- Closes the underside of a drone's motor pod and spreads the light of two white LEDs, so that the pilot can see the aircraft from below.
- 200,000 a year.
- Datum: motor axis, x away from the hinge, heights up from the pod's lower face.
- Pod wall: inside radius 10.5, outside 11.8.
- Two bosses in the pod at (1.3, ±7.2), 1.35 mm pilots, ends at height 1.6.
- Light board, 7 x 9 x 0.8 mm, 9 mm across the arm: centre (−4.3, 0), underside at height 1.0, LEDs facing down.
- Heads of the motor's screws begin at height 2.7.
- The ground is 7 mm below the pod's face when the aircraft stands. The lens carries no weight, but may brush grass and stones.
- Dry outdoor use, vibration up to 133 Hz.

The whole cap can be the lamp, which saves a separate window and its joint. That calls for a plastic that lets light through and takes knocks from stones. Polycarbonate does; acrylic would crack round the screws sooner. The grade is a milky, diffusing one, as a clear flat face would show two bright points and spread nothing. It is injection moulded, and parts straight along the motor's axis.

The disc has a radius of 11.2 mm, a little inside the pod's edge, and stands 1.3 mm proud with a rounded rim, so 5.7 mm of ground clearance remains. Its face is 1.1 mm thick. A low ring of 10.35 mm radius rises 0.9 mm into the pod and centres it with 0.15 mm of play.

Two towers reach up to the pod's bosses, and 1.7 mm screws enter from below with their heads sunk. Two narrow pads carry the light board by its ends at the height asked, so the middle, with the LEDs, shines straight through the face. The board is glued to the pads, as nothing else keeps it down on them.

CAD program (CadQuery, mm):

```python
"""Rear light lens. The motor's axis is x = y = 0; heights count from the ground, so the pod's lower face is at z = 7."""

from math import radians, tan
import cadquery as cq

THIN_WALL = 1.2
DRAFT, DEEP_DRAFT = 1.0, 0.6
PLAY = 0.15
SCREW_CLEAR, SCREW_BORE, SCREW_TOWER = 2.0, 3.5, 5.7
BOTTOM, CAP_SEAT, LIGHT_Z = 7.0, 0.4, 8.0
ARM_WALL = 1.3
POD_R = 11.8
CAP_SCREWS = [(1.3, -7.2), (1.3, 7.2)]
LIGHT_X = -4.3
LIGHT_BOARD = (7, 9, 0.8)
LENS_R, LENS_HIGH = 11.2, 1.3


def slope(angle):
    return tan(radians(angle))


def post(points, d, z0, z1, draft=0):
    """Round posts from z0 up to z1, with the diameter d at the top and wider below by the draft."""
    high = z1 - z0
    foot = d + 2 * high * slope(draft)
    return cq.Workplane("XY", origin=(0, 0, z0)).pushPoints(points).circle(foot / 2).extrude(high, taper=draft)


under, spigot = BOTTOM - LENS_HIGH, POD_R - ARM_WALL - PLAY
inside = under + 1.1
seat = BOTTOM + CAP_SEAT

lens = (
    cq.Workplane("XZ")
    .polyline([(0, under), (LENS_R - 0.1, under), (LENS_R, BOTTOM), (spigot, BOTTOM), (spigot - 0.05, BOTTOM + 0.9),
               (spigot - 1.1, BOTTOM + 0.9), (spigot - 1.2, inside), (0, inside)])
    .close()
    .revolve(360, (0, 0), (0, 1))
    .edges("<Z")
    .fillet(0.8)
)

# The screw towers of a pod's cap, and the two pads that its light board lies on.
towers = post(CAP_SCREWS, SCREW_TOWER, inside - 0.1, seat + THIN_WALL, DRAFT)
pad_high = LIGHT_Z - (inside - 0.1)
spread = 2 * pad_high * slope(DRAFT)
pads = (
    cq.Workplane("XY", origin=(0, 0, inside - 0.1))
    .pushPoints([(LIGHT_X - 0.5, side * (LIGHT_BOARD[1] / 2 - 0.3)) for side in (1, -1)])
    .rect(4.5 + spread, THIN_WALL + spread)
    .extrude(pad_high, taper=DRAFT)
)

# A counterbore from the mouth to where the head bears, and the clearance hole beyond.
counterbores = post(CAP_SCREWS, SCREW_BORE, under - 0.1, seat, DEEP_DRAFT)
clearances = post(CAP_SCREWS, SCREW_CLEAR, seat - 0.1, seat + 2)

result = lens.union(towers).union(pads).cut(counterbores).cut(clearances)
```
